Each side of a robot's wrist has an 80 mm bore with a pair of taper roller bearings. A cover closes the bore and sets the pair's preload through a shim.

The bore's outer face is the datum. It is about 115 mm across and has four M5 threads on a 47.5 mm radius. The shim, 72 to 80 mm across, lies on the outer ring with its face 11 mm deep. Inside the ring, nothing may touch the cage or the shaft's end washer. That washer turns with the shaft, is 56 mm across and comes up to 4 mm below the datum.

Swinging the robot pushes about 2 kN sideways through the bearings. Grease stays in, dust stays out, and the outside is in plain view. Two per robot, 400 a year.

The spigot is the working part: 79.96 mm across, to slide into the bore, and 11 mm long, so that it lands on the shim. Its rim is bored to 72 mm and, through the shim, presses only on the outer ring. The shim, not the cover, is picked to set the preload.

An O-ring groove goes round the spigot, with a root of 75.4 mm. A 72 mm bore behind it would leave a wall of only 1.7 mm. So the bore narrows to 66 mm before the groove begins, which leaves 4.7 mm and still clears the 56 mm washer by 5 mm all round. The hollow ends level with the datum, 4 mm above the washer.

The flange is 110 mm across and 8 mm thick, with four 5.5 mm holes. The 2 kN thrust is only 0.5 kN a screw. The cover is round throughout, so it is turned from C45, drilled and painted.

The part in OpenSCAD (millimetres):

```openscad
// Wrist cover.

$fn = 192;

BELL_BEARING_OUTSIDE = 80;
CUP_BACK_D = 72;
SLIP = 0.04;
COVER_D = 110;
COVER_THICK = 8;
COVER_SCREWS_R = 47.5;
WRIST_SPIGOT = 11;
CLEARANCE = 5.5;  // M5 screws
O_RING_ROOT = 75.4;  // for a 75 x 3 O-ring in a bore of 80
O_RING_WIDE = 4;
COVER_RING_AT = -4;
LEAD = 0.3;  // chamfer on the turned edges
BORE_D = 66;
BORE_STEP = -7;
eps = 0.01;

// Section of the outside, as (r, z).
module outer_line() {
    spigot_r = (BELL_BEARING_OUTSIDE - SLIP) / 2;
    cover_r = COVER_D / 2;
    polygon([
        [0, -WRIST_SPIGOT],
        [spigot_r - LEAD, -WRIST_SPIGOT],
        [spigot_r, -WRIST_SPIGOT + LEAD],
        [spigot_r, 0],
        [cover_r - LEAD, 0],
        [cover_r, LEAD],
        [cover_r, COVER_THICK - LEAD],
        [cover_r - LEAD, COVER_THICK],
        [0, COVER_THICK]
    ]);
}

// Section of the bore; its blind end is square.
module bore_line() {
    mouth_r = CUP_BACK_D / 2;
    polygon([
        [0, -WRIST_SPIGOT - eps],
        [mouth_r + LEAD, -WRIST_SPIGOT - eps],
        [mouth_r + LEAD, -WRIST_SPIGOT],
        [mouth_r, -WRIST_SPIGOT + LEAD],
        [mouth_r, BORE_STEP],
        [BORE_D / 2, BORE_STEP],
        [BORE_D / 2, 0],
        [0, 0]
    ]);
}

module groove() {
    translate([O_RING_ROOT / 2, COVER_RING_AT - O_RING_WIDE / 2])
        square([4, O_RING_WIDE]);
}

module blank() {
    rotate_extrude()
        difference() {
            outer_line();
            bore_line();
            groove();
        }
}

module screws() {
    for (angle = [45 : 90 : 315])
        rotate([0, 0, angle])
            translate([COVER_SCREWS_R, 0, -1])
                cylinder(d = CLEARANCE, h = COVER_THICK + 2);
}

difference() {
    blank();
    screws();
}
```
